- First gear of an hour counter, on the shaft of a small stepper motor. It must not creep off in years of vibration.
- Distances from the motor's mounting face, along the shaft.
- Shaft: 1.5 mm with a flat 0.5 mm from its axis, ending at 8.0. A 4 mm pilot boss stands up to 1.0.
- The frame's wall lies from 4.0 to 6.1, with an 8 mm hole round the shaft.
- Mating wheel: nylon, 27 teeth, module 0.5, 20 degrees, shift -0.2, 14.3 mm across. It runs from 6.1 to 7.5 on an axis 9.75 mm away, and turns once for 2.25 turns of the motor.
- Torque up to 0.21 N mm. Runs dry, -20 to +85 °C.
- The pinion goes on by hand, and the motor is then offered up through the hole.
- 3,000 a year.

A press fit on a 1.5 mm shaft would load the motor's small bearings at assembly, and plastic relaxes when warm. This pinion slides on instead: a D-shaped bore with 0.1 mm of play takes the drive from the flat.

What keeps it on is a shroud, 7.2 mm across and 0.8 thick, behind the teeth. It overlaps the mating wheel by 1 mm, so the wheel blocks its way off the shaft. It still passes through the 8 mm hole with 0.4 mm all round. Toward the motor, a 3.8 mm hub ends 0.4 mm from the pilot boss.

The pinion can thus float 0.4 mm either way. The 12 teeth are 2.5 mm wide, against 1.4 for the wheel, and cover it at both ends of that float. It is moulded in acetal, which suits a nylon wheel without oil.

The part in FreeCAD (millimetres):

```python
"""Motor pinion. Slides on the shaft and is driven by its flat; the shroud runs behind the mating wheel, which keeps it on.

z = 0 is the shroud's face on the teeth's side, 5.7 mm from the motor's mounting face; +z points toward the motor.
"""

from math import acos, cos, hypot, pi, radians, sin, sqrt, tan
import FreeCAD as App
import Part
from FreeCAD import Vector

SLIP = 0.1
HUB_GAP = 0.2
PINION_HUB = 3.8
MOTOR_M = 0.5
MOTOR_TEETH = 12
MOTOR_PINION_W = 2.5
SHROUD_T = 0.8
PRESSURE_ANGLE = 20
MOTOR_SHIFT = 0.2
BACKLASH = 0.12
WALL_RIGHT = 16.8
WALL_T = 2.1
MOTOR_SHAFT = 1.5
MOTOR_REACH = 8
MOTOR_FLAT = 0.5
PILOT_T = 1
BOSS_L = 4
MOTOR_X = WALL_RIGHT + WALL_T + BOSS_L
SHROUD_X = WALL_RIGHT + 2 * HUB_GAP

ORIGIN = Vector(0, 0, 0)
Z_AXIS = Vector(0, 0, 1)


def root_radius(teeth, module, shift):
    return module * (teeth / 2 - 1.25 + shift)


def tooth_gap(teeth, module, shift, tip_d):
    """The room between two involute teeth, on the x axis."""
    alpha = radians(PRESSURE_ANGLE)
    base, root = module * teeth / 2 * cos(alpha), root_radius(teeth, module, shift)
    width = module * (pi / 2 - 2 * shift * tan(alpha)) + BACKLASH / 2

    def flank(radius):
        roll = acos(min(1, base / radius))
        angle = width / (module * teeth) - tan(alpha) + alpha + tan(roll) - roll
        return Vector(radius * cos(angle), radius * sin(angle), 0)

    start, end = max(base, root + 0.05), tip_d / 2 + 0.05
    points = [flank(start + (end - start) * k / 4) for k in range(5)]
    mirrored = [Vector(p.x, -p.y, 0) for p in reversed(points)]
    scale = root / hypot(points[0].x, points[0].y)
    foot = Vector(points[0].x * scale, points[0].y * scale, 0)
    mirrored_foot = Vector(foot.x, -foot.y, 0)
    outside = Vector(end + 0.5, 0, 0)

    upper, lower = Part.BSplineCurve(), Part.BSplineCurve()
    upper.interpolate(points)
    lower.interpolate(mirrored)
    return Part.Face(Part.Wire([
        Part.Arc(mirrored_foot, Vector(root, 0, 0), foot).toShape(),
        Part.LineSegment(foot, points[0]).toShape(),
        upper.toShape(),
        Part.LineSegment(points[-1], outside).toShape(),
        Part.LineSegment(outside, mirrored[0]).toShape(),
        lower.toShape(),
        Part.LineSegment(mirrored[-1], mirrored_foot).toShape(),
    ]))


def gear(teeth, module, shift, width, turned=0):
    tip_d = module * (teeth + 2 + 2 * shift)
    gap = tooth_gap(teeth, module, shift, tip_d).extrude(Vector(0, 0, width))
    gaps = [gap.rotated(ORIGIN, Z_AXIS, 360 / teeth * k) for k in range(teeth)]
    return Part.makeCylinder(tip_d / 2, width).cut(gaps).rotated(ORIGIN, Z_AXIS, turned)


def flatted_shaft(play=0):
    radius, flat = (MOTOR_SHAFT + play) / 2, MOTOR_FLAT + play / 2
    half = sqrt(radius**2 - flat**2)
    start, end = Vector(flat, -half, 0), Vector(flat, half, 0)
    return Part.Face(Part.Wire([
        Part.Arc(start, Vector(-radius, 0, 0), end).toShape(),
        Part.LineSegment(end, start).toShape(),
    ]))


teeth = gear(MOTOR_TEETH, MOTOR_M, MOTOR_SHIFT, MOTOR_PINION_W, turned=180 / MOTOR_TEETH)
teeth = teeth.translated(Vector(0, 0, -MOTOR_PINION_W))
shroud = Part.makeCylinder(MOTOR_M * (MOTOR_TEETH / 2 + 1 + MOTOR_SHIFT), SHROUD_T)
hub = Part.makeCylinder(PINION_HUB / 2, MOTOR_X - PILOT_T - 2 * HUB_GAP - SHROUD_X)
shaft = (
    flatted_shaft(SLIP)
    .translated(Vector(0, 0, -MOTOR_REACH))
    .extrude(Vector(0, 0, 2 * MOTOR_REACH))
)
pinion = teeth.fuse(shroud).fuse(hub).cut(shaft)

result = pinion
Part.show(result)
```
